- Many of these sheets, stacked 35 mm long, form the iron of a two-phase stepper motor and its outer wall.
- The last sheet of each stack is an end sheet, a part of its own: slots in place of pegs take the pegs of the sheet before it, and part the stacks in the die.
- Datum: the shaft's axis.
- Rotor: 30.9 mm across, 50 teeth at 7.2°, each 0.7 mm wide; air gap 0.05 mm.
- Steps of 1.8°, with eight coils, one to a pole.
- Each coil has 23.5 turns of 0.68 mm wire over 0.85 mm of insulation, laid in from the bore.
- End castings share the outline: a 56 mm square cut by a 65.5 mm circle, with notches of 4 mm radius round (±23.57, ±23.57).
- Four M3 tie screws pass at (±23.4, ±15.7).
- The stack holds 1 N m; its flux alternates at up to 1,250 Hz.
- The sheets must hold together before the screws go in.
- 345,000 a year.

At 345,000 a year this is a progressive-die stamping, in 0.5 mm insulated electrical steel, which limits eddy currents. The bore is ground to 31 mm afterwards, because the gap is only 0.05 mm.

Eight poles at 45° stand 6.25 rotor pitches apart, which gives the quarter-pitch shift between phases. Each carries six teeth, 0.7 mm wide like the rotor's, except that the slot mouths leave the outer two 0.77 mm wide. Together they are 4.3 mm of iron, so a 6 mm pole feeds them without a neck. The yoke behind a pole is 3.9 mm thick. It takes half the pole's flux each way and needs about 3.

The tie screws' 3.3 mm holes sit in the yoke beside the slots, where 1.9 mm of iron remains inside them and at least 2.2 outside. Slots open to the bore through 1.6 mm mouths for the wire. Four half-sheared pegs, 2 mm across and 0.3 high, lock each sheet into the next. They lie at the roots of the diagonal poles.

The model, in FreeCAD:

```python
"""Stator sheet."""

import math
import FreeCAD as App
import Part
from FreeCAD import Vector

HALF = 28
MOUNT_SQUARE = 47.14
TIE_X = 23.4
TIE_Y = 15.7
TIE_HOLE_D = 3.3
BODY_R, NOTCH_R = 32.75, 4
SHEET_T = 0.5
BORE_D = 31
POLES, POLE_TEETH, ROTOR_TEETH = 8, 6, 50
POLE_STEP, TOOTH_PITCH = 360 / POLES, 360 / ROTOR_TEETH
TOOTH_W, TOOTH_DEPTH, TOOTH_ROOT_R = 0.7, 0.6, 0.25
POLE_W, SHOE_BACK, SLOT_MOUTH, SLOT_CORNER_R, SLOT_ROUNDS = 6, 17, 1.6, 0.3, (2, 3, 6, 7)
YOKE_FLAT, YOKE_FACET = 24.1, 24.5
PEG_D, PEG_H, STATOR_PEG_R = 2, 0.3, 23.5


def tan(degrees):
    return math.tan(math.radians(degrees))


def polar(r, degrees):
    return r * math.cos(math.radians(degrees)), r * math.sin(math.radians(degrees))


def turned(point, degrees):
    c, s = polar(1, degrees)
    return point[0] * c - point[1] * s, point[0] * s + point[1] * c


def four(x, y):
    return [(x, y), (-x, y), (-x, -y), (x, -y)]


TIE_HOLES = four(TIE_X, TIE_Y)
STATOR_PEGS = four(*polar(STATOR_PEG_R, POLE_STEP))


def trimmed_square(half, r):
    square = Part.makeBox(2 * half, 2 * half, SHEET_T, Vector(-half, -half, 0))
    return square.common(Part.makeCylinder(r, SHEET_T))


def corner_notch():
    """The room behind one mounting hole, open to both sides."""
    centre = MOUNT_SQUARE / 2 + NOTCH_R
    corners = [(centre + x, centre + y) for x, y in four(2 * NOTCH_R, 2 * NOTCH_R)]
    return rounded(corners, (0, 1, 2, 3), NOTCH_R)


def yoke_corner():
    """Where a pole's flat on the yoke meets the facet of the slot beside it, along and across the pole."""
    c, s = polar(1, POLE_STEP / 2)
    return YOKE_FLAT, (YOKE_FACET - YOKE_FLAT * c) / s


def slot_corners():
    """One winding slot about the x axis, with its mouth open to the bore."""
    c, s = polar(1, POLE_STEP / 2)
    shoe_tip = (SHOE_BACK - SLOT_MOUTH / 2 * s) / c
    side = [turned(point, -POLE_STEP / 2) for point in ((SHOE_BACK, POLE_W / 2), (YOKE_FLAT, POLE_W / 2), yoke_corner())]
    side = [(BORE_D / 2 - 1, -SLOT_MOUTH / 2), (shoe_tip, -SLOT_MOUTH / 2), *side]
    return side + [(x, -y) for x, y in reversed(side)]


def tooth_gap(tip_r, overrun=0.5):
    """The gap between two teeth about the x axis."""
    mouth = (tip_r * math.radians(TOOTH_PITCH) - TOOTH_W) / 2
    flank = tan(8)
    side = [(tip_r - overrun, mouth + overrun * flank), (tip_r + TOOTH_DEPTH, mouth - TOOTH_DEPTH * flank)]
    return side + [(x, -y) for x, y in reversed(side)]


def rounded(corners, which, r):
    """A prism as thick as the sheet, with the corners in which rounded to r."""
    points = [Vector(x, y, 0) for x, y in corners]
    stops = []
    for k, point in enumerate(points):
        if k not in which:
            stops.append([point])
            continue
        back = (points[k - 1] - point).normalize()
        ahead = (points[(k + 1) % len(points)] - point).normalize()
        half_angle = back.getAngle(ahead) / 2
        trim = r / math.tan(half_angle)
        middle = point + (back + ahead).normalize() * (r / math.sin(half_angle) - r)
        stops.append([point + back * trim, middle, point + ahead * trim])
    edges = []
    for k, stop in enumerate(stops):
        if len(stop) == 3:
            edges.append(Part.Arc(*stop).toShape())
        edges.append(Part.LineSegment(stop[-1], stops[(k + 1) % len(stops)][0]).toShape())
    return Part.Face(Part.Wire(edges)).extrude(Vector(0, 0, SHEET_T))


def around(shape, angles):
    return [shape.rotated(Vector(0, 0, 0), Vector(0, 0, 1), angle) for angle in angles]


def cylinders(points, d, h, z=0):
    return [Part.makeCylinder(d / 2, h, Vector(x, y, z)) for x, y in points]


STATOR_GAPS = [pole * POLE_STEP + (k - POLE_TEETH / 2 + 1) * TOOTH_PITCH for pole in range(POLES) for k in range(POLE_TEETH - 1)]

sheet = trimmed_square(HALF, BODY_R)
sheet = sheet.cut(around(corner_notch(), [0, 90, 180, 270]))
sheet = sheet.cut(Part.makeCylinder(BORE_D / 2, SHEET_T))
slot = rounded(slot_corners(), SLOT_ROUNDS, SLOT_CORNER_R)
sheet = sheet.cut(around(slot, [(k + 0.5) * POLE_STEP for k in range(POLES)]))
gap = rounded(tooth_gap(BORE_D / 2), (1, 2), TOOTH_ROOT_R)
sheet = sheet.cut(around(gap, STATOR_GAPS))
sheet = sheet.cut(cylinders(TIE_HOLES, TIE_HOLE_D, SHEET_T))

sheet = sheet.cut(cylinders(STATOR_PEGS, PEG_D, PEG_H))
sheet = sheet.fuse(cylinders(STATOR_PEGS, PEG_D, PEG_H, SHEET_T))

result = sheet.removeSplitter()
Part.show(result)
```
